- The top of a kiosk's body tilts up on two hinges at the back. This part carries the fixed halves of both hinges inside the rear skin.
- Datum: the hinge axis, running left to right. The two hinges are centred 80 mm either side of the middle.
- Each hinge leaf is 60 mm long, reaches 48 mm forward of the axis, and its underside lies 3 mm below the axis. It has two countersunk M4 holes, 38 mm forward and 36 mm apart.
- Rear skin: 5 mm ABS. Its inner face is about 11 mm forward of the axis at leaf level, then curves back to 6 mm behind the axis some 45 mm further down (CAD surface supplied). Its rim, 3 mm above the axis, has a notch 78 mm wide at each hinge, down to the leaf's underside. Two 4.5 mm holes for M4 screws go square through the skin, 35 mm either side of the middle and, at its outer face, 15 mm below the axis.
- Load: held open by its stay, the top pushes the hinges backward with about 155 N in all.
- 60 needed yearly.

One piece for both hinges keeps their seats in one plane, so the pins line up. It is 250 mm wide, which covers both leaves with 15 mm beyond each.

The section is an angle. A 14 mm thick shelf lies under the leaves and takes 8 mm long M4 inserts in 9 mm deep holes, leaving 5 mm below. A 50 mm deep back follows the curved skin and is bonded to it with a 0.15 mm glue line. Since the open top pushes backward, the load presses this joint together.

Two more inserts, 35 mm either side of the middle, take M4 screws through the skin, which hold the tab against peeling. PA12 powder printing forms the curved back and the shelf together without a mould.

The model, in CadQuery:

```python
"""Rear crown tab, drawn in its place in the kiosk: x runs to the right, y to the back, z up from the floor.

The hinge axis lies at y = 814, z = 1361.88.
"""

import math
import cadquery as cq

BOND = 0.15  # glue line on curved faces
WALL = 5
INSERT_HOLE = 5
SEAM_Y = 260  # widest plane, where the front and rear halves meet
SEAM_RISE, SEAM_RUN = 0.009, 100  # the halves run out into a faint ridge at the seam, for draft
SKIRT_Z, CROWN_Z, TOP_Z = 85, 1365, 1612
EGG = [(85, 446, 668, 470), (400, 552, 728, 570), (750, 600, 800, 630), (1100, 580, 790, 635), (1400, 446, 548, 520)]
EGG_FULL = (3.05, 2.1)  # how full the section is at the floor and at the top: 2 is an ellipse
FOOT_AT, FOOT_SIZE, FOOT_BLEND, FOOT_DRAFT = (301, -268, 165), (136, 152, 160), 26, 0.05
BACK_Y = 825
BACK_BLEND = 40
BUTT = 0.18  # between two trimmed edges
CROWN_SCREW_X, CROWN_SCREW_Z = 35, CROWN_Z - 18
HINGE = (60, 48, 2.5)
HINGE_HALF = 3
HINGE_HOLES = (38, 18)
CROWN_BLOCK_Z = CROWN_Z + BUTT - 0.3  # the hinges' seats stand proud of the trimmed edges
CROWN_AXIS = (814, CROWN_BLOCK_Z - HINGE_HALF)
CROWN_HINGE_X = 80
NOTCH_Z = CROWN_AXIS[1] - HINGE_HALF


def through(rows, x):
    """The smooth curve through the rows (x, value), at x."""
    return sum(v * math.prod((x - q) / (p - q) for q, _ in rows if q != p) for p, v in rows)


def egg_row(z):
    """Half width squared, width over depth to the front and to the back, and fullness."""
    square = through([(r[0], r[1] ** 2) for r in EGG] + [(TOP_Z, 0)], z)
    front, back = (through([(r[0], r[1] / r[k]) for r in EGG], min(z, TOP_Z)) for k in (2, 3))
    return square, front, back, EGG_FULL[0] + (EGG_FULL[1] - EGG_FULL[0]) * z / TOP_Z


def egg(x, y, z):
    """Negative inside the body with its two feet blended in, positive outside."""
    square, front, back, n = egg_row(z)
    radius = (abs(x) ** n + abs((y - SEAM_Y) * (front if y < SEAM_Y else back)) ** n) ** (1 / n)
    radius *= 1 - SEAM_RISE * math.exp(-abs(y - SEAM_Y) / SEAM_RUN)
    body = (radius ** 2 - square) / (2 * EGG[1][1])
    behind = 2.8 if y > FOOT_AT[1] else 1  # the heel runs out along the body's side
    foot = (math.hypot(*((p - c) / s / k for p, c, s, k in zip((abs(x) - FOOT_DRAFT * (y - FOOT_AT[1]), y, z), FOOT_AT, FOOT_SIZE, (1, behind, 1)))) - 1) * FOOT_SIZE[0]
    return -FOOT_BLEND / 3 * math.log(math.exp(-3 * body / FOOT_BLEND) + math.exp(-3 * foot / FOOT_BLEND))


def egg_normal(x, y, z):
    g = [egg(x + i, y + j, z + k) - egg(x - i, y - j, z - k) for i, j, k in ((0.5, 0, 0), (0, 0.5, 0), (0, 0, 0.5))]
    size = math.hypot(*g) or 1
    return [v / size for v in g]


def egg_along(start, way, depth=0, far=900):
    """Where a ray from inside comes to lie depth under the skin."""
    def outside(r):
        p = [s + r * w for s, w in zip(start, way)]
        return egg(*([c + depth * n for c, n in zip(p, egg_normal(*p))] if depth else p)) > 0
    lo, hi = 0, far
    for _ in range(19):
        lo, hi = (lo, (lo + hi) / 2) if outside((lo + hi) / 2) else ((lo + hi) / 2, hi)
    return cq.Vector(*start) + cq.Vector(*way) * lo


def egg_curve(z, depth=0, steps=12):
    """The back of the level section at z, from right to left."""
    half = [egg_along((0, SEAM_Y, z), (math.cos(a), math.sin(a), 0), depth) for a in (k * math.pi / 2 / steps for k in range(steps + 1))]
    points = half + [cq.Vector(-p.x, p.y, p.z) for p in half[-2::-1]]
    pace, draft = (half[1] - half[0]).Length, half[0].x * SEAM_RISE / SEAM_RUN
    tangents = [cq.Vector(-draft, 1, 0) * pace, cq.Vector(-draft, -1, 0) * pace]
    return cq.Edge.makeSpline(points, tangents=tangents, parameters=list(range(len(points))), scale=False)


def levels(z0, z1, count):
    return tuple(z0 + (z1 - z0) * k / count for k in range(count + 1))


REAR_LEVELS = levels(SKIRT_Z - 32, CROWN_Z + 32, 14)


def egg_half(depth=0):
    """The solid rear half of the body, depth under its skin. It runs on past the seam."""
    sections = []
    for z in REAR_LEVELS:
        curve = egg_curve(z, depth)
        a, b = curve.startPoint(), curve.endPoint()
        c, d = (p + cq.Vector(p.x * SEAM_RISE / SEAM_RUN, -1, 0) * (20 + depth) for p in (b, a))
        sections.append(cq.Wire.assembleEdges([curve, cq.Edge.makeLine(b, c), cq.Edge.makeLine(c, d), cq.Edge.makeLine(d, a)]))
    return cq.Workplane(obj=cq.Solid.makeLoft(sections))


def seat(body, x, z):
    """The plane that touches the back of the body at x and z; its z points out."""
    ray = cq.Edge.makeLine(cq.Vector(x, SEAM_Y, z), cq.Vector(x, SEAM_Y + 900, z))
    point = max((v.Center() for v in ray.intersect(body.val()).Vertices()), key=lambda p: p.y)
    return cq.Plane(origin=point, normal=body.faces(">Y").val().normalAt(point))


def rear_body(depth=0):
    behind = cq.Workplane("XY", origin=(0, BACK_Y - depth, 0)).box(1600, 400, 1800, centered=(True, False, False))
    return egg_half(depth).cut(behind).faces(">Y").edges().fillet(BACK_BLEND - depth)


INSERT_L = 8

room, skin, half = rear_body(WALL).translate((0, -BOND, 0)), egg_half(), CROWN_HINGE_X + HINGE[0] * 0.75
front, step = CROWN_AXIS[0] - HINGE[1], CROWN_AXIS[0] - 20

tab = (
    cq.Workplane("YZ")
    .polyline([
        (front, NOTCH_Z), (BACK_Y, NOTCH_Z), (BACK_Y, NOTCH_Z - 50),
        (step, NOTCH_Z - 50), (step, NOTCH_Z - 14), (front, NOTCH_Z - 14),
    ])
    .close()
    .extrude(half, both=True)
)

hinge_inserts = (
    cq.Workplane("XY", origin=(0, CROWN_AXIS[0] - HINGE_HOLES[0], NOTCH_Z))
    .pushPoints([(side * CROWN_HINGE_X + k * HINGE_HOLES[1], 0) for side in (-1, 1) for k in (-1, 1)])
    .circle(INSERT_HOLE / 2)
    .extrude(-(INSERT_L + 1))
)
tab = tab.cut(hinge_inserts)

for side in (-1, 1):
    place = seat(skin, side * CROWN_SCREW_X, CROWN_SCREW_Z)
    tab = tab.cut(cq.Workplane(place).circle(INSERT_HOLE / 2).extrude(-(WALL + 7)))

result = tab.intersect(room)
```
